One piece should locate the two batteries on a drone's upper deck and hold the satellite antenna above them.

Origin at the deck's centre, x along the batteries. Each battery is 184 mm long, 71 wide and 1.65 kg; the two lie 12 mm apart, and their tops are 62.5 mm above the deck. Straps hold them down. In a hard landing one may push lengthwise with 50 N. They must come out without removing the antenna, which is a 52 mm disc of 34 g with an M4 stud underneath, on the centre.

The antenna's lead and its plug go down through the deck at x 76, between the batteries. The deck has M3 threads at x 102 and -102. Outdoors, under a cloth cover. 200 a year, so no mould.

Wall, stops, feet and mast in one piece would need a costly mould, and 200 a year suits printing. PA12 powder needs no supports, and the part grows upright.

The wall fills the 12 mm gap and is 24 mm high. It is hollowed into eight open cells with 2 mm walls to save weight, and the antenna's plug drops through the last one.

The end stops leave each battery 0.5 mm at either end. They are 4 mm thick and reach 26 mm out from the wall. With 50 N at the very tip, 50 × 26 / 64 mm³ = 20 MPa, under half of what PA12 bears.

The mast is 10 mm thick and 72 mm high. That puts the antenna 9.5 mm above the batteries, so one can be lifted off its seat and slid out sideways beneath it. A 5 mm hole in its top takes a threaded M4 insert. Two 3 mm feet carry the deck screws.

The part in CadQuery (millimetres):

```python
"""Battery divider. Keeps the packs apart, stops their ends and carries the satellite antenna. Origin on the deck, x toward the tail."""

import cadquery as cq

M3_CLEAR = 3.4
PACK_L = 184
PACK_GAP = 12
PACK_PLAY = 0.5
DIVIDER_H, DIVIDER_WALL, DIVIDER_CELLS, STOP_T, STOP_W, DIVIDER_SCREW, DIVIDER_FOOT_T = 24, 2, 4, 4, 64, 102, 3
MAST_D = 10
MAST_L = 72
MAST_INSERT = (5, 6)

half = PACK_L / 2 + PACK_PLAY
cell = (half - MAST_D / 2) / DIVIDER_CELLS

stops = (  # end stops
    cq.Workplane("XY")
    .rarray(2 * half + STOP_T, 1, 2, 1)
    .rect(STOP_T, STOP_W)
    .extrude(DIVIDER_H)
)
cells = (  # the antenna's plug passes a cell
    cq.Workplane("XY")
    .rarray(cell, 1, DIVIDER_CELLS, 1)
    .rect(cell - DIVIDER_WALL, PACK_GAP - 2 * DIVIDER_WALL)
    .extrude(DIVIDER_H)
    .edges("|Z")
    .fillet(1)
    .translate(((half + MAST_D / 2) / 2, 0, 0))
)
foot = (  # feet
    cq.Workplane("XY")
    .moveTo(half + 1, -PACK_GAP / 2)
    .lineTo(DIVIDER_SCREW, -PACK_GAP / 2)
    .threePointArc((DIVIDER_SCREW + PACK_GAP / 2, 0), (DIVIDER_SCREW, PACK_GAP / 2))
    .lineTo(half + 1, PACK_GAP / 2)
    .close()
    .moveTo(DIVIDER_SCREW, 0)
    .circle(M3_CLEAR / 2)
    .extrude(DIVIDER_FOOT_T)
)
mast = cq.Workplane("XY").circle(MAST_D / 2).extrude(MAST_L)

divider = (
    cq.Workplane("XY")
    .rect(2 * half, PACK_GAP)
    .extrude(DIVIDER_H)
    .union(stops)
    .edges("|Z")
    .fillet(1.5)
    .cut(cells)
    .cut(cells.mirror("YZ"))
    .union(foot)
    .union(foot.mirror("YZ"))
    .union(mast)
    .faces(">Z")
    .workplane(origin=(0, 0, MAST_L))
    .hole(MAST_INSERT[0], MAST_INSERT[1] + 2)
)

result = divider
```
